This is the fixed horizontal tail of a survey drone, one each, 3,000 a year. It has to come off for replacement.

Use the middle of the elevator's hinge line as datum. The elevator is 530 mm long and 8 mm thick, and hangs on tape 16 mm wide along the underside. The tail rests in a slot through the fin, 8 mm high, which starts 91.3 mm ahead of the datum. Below it lies a flat seat, 50 mm wide, that ends 20 mm ahead of the datum. Two M3 screws go down into the seat, 42 mm ahead and 18 mm to each side, through metal bushes 5 mm in diameter and 8 mm long.

A carbon tube, 3 mm outside, 2 mm inside and 440 mm long, is available as a stiffener.

At 25 m/s tail and elevator together carry 20 N, up or down. The tips must not droop or flutter for want of stiffness.

A light plate that follows the elevator's 8 mm is best moulded in foam. It fills the fin's slot, and the mould parts at half thickness.

The root is 90.5 mm long. The leading edge sweeps back toward rounded tips, and its nose is rounded in section.

Foam alone would bend, so I let a carbon tube into a groove in the underside, 17 mm ahead of the hinge. There it clears the tape and the seat, and still lies inside the foam at its ends, where the plate has narrowed. Pulled upward, the plate is held by its screws, and outside them each half carries about 9.2 N at 111 mm. If the 3 mm tube took it all, 1,020 N mm over 2.1 mm³ would be 480 MPa, which pultruded carbon bears. But it is too limp: with 130 GPa and 3.19 mm⁴, 9.2 N spread over the outer 247 mm bends each tip by 9.2 × 247³ / (8 × 130,000 × 3.19), about 42 mm, and the foam helps little. So I ask the tube's designer for one 5 mm outside and 3 mm inside, also 440 mm long. Its 26.7 mm⁴ cut this to about 5 mm, and its 10.7 mm³ the stress to about 96 MPa; it weighs about 6 g more. The groove is 5.1 mm wide and deep to suit, and leaves 2.9 mm of foam above it. Stiffness against flutter remains to be tested.

Screws would crush foam. Two 5.1 mm holes take the bushes, which are as long as the plate is thick, so the screws clamp metal.

The part in build123d (millimetres):

```python
"""Tailplane. x runs toward the left tip, y aft, z up; the datum, the middle of the elevator's hinge line, lies at (0, 1072, 88)."""

import functools
from build123d import *

TAIL_T = 8
TAIL_Z = 88
TAIL_LE = 981
ELEVATOR_HINGE_Y = 1072
TAIL_ROWS = [(0, TAIL_LE), (26, TAIL_LE + 2), (225, 1024), (252, 1036), (265, 1056)]  # x, leading edge
TAIL_SPAR, TAIL_SPAR_Y, TAIL_BUSH = (5, 3, 440), 1055, (5, 3.2, TAIL_T)
SEAT_SCREWS = (18, 1030)
HINGE_GAP = 1


def tail_section(x, le):
    z0, z1, nose, rear = TAIL_Z, TAIL_Z + TAIL_T, le + 9, ELEVATOR_HINGE_Y - HINGE_GAP / 2
    points = [Vector(x, nose, z0), Vector(x, le, (z0 + z1) / 2), Vector(x, nose, z1)]
    corners = [points[-1], Vector(x, rear, z1), Vector(x, rear, z0), points[0]]
    return Wire([Edge.make_spline(points, [Vector(0, -1, 0), Vector(0, 1, 0)]), *(Edge.make_line(a, b) for a, b in zip(corners, corners[1:]))])


@functools.cache
def make_tailplane():
    with BuildPart() as tailplane:
        add(Solid.make_loft([tail_section(*row) for row in [*((-x, le) for x, le in TAIL_ROWS[:0:-1]), *TAIL_ROWS]], True))
        with BuildSketch(Plane.YZ) as groove:  # for the carbon tube
            with Locations((TAIL_SPAR_Y, TAIL_Z + (TAIL_SPAR[0] + 0.1) / 2 - 3)):  # as deep as it is wide
                SlotCenterToCenter(6, TAIL_SPAR[0] + 0.1, rotation=90)
        extrude(amount=TAIL_SPAR[2] / 2 + 0.3, both=True, mode=Mode.SUBTRACT)
        with Locations(*((side * SEAT_SCREWS[0], SEAT_SCREWS[1], TAIL_Z) for side in (-1, 1))):
            Hole(TAIL_BUSH[0] / 2 + 0.05)
    return tailplane.part


result = make_tailplane()
```
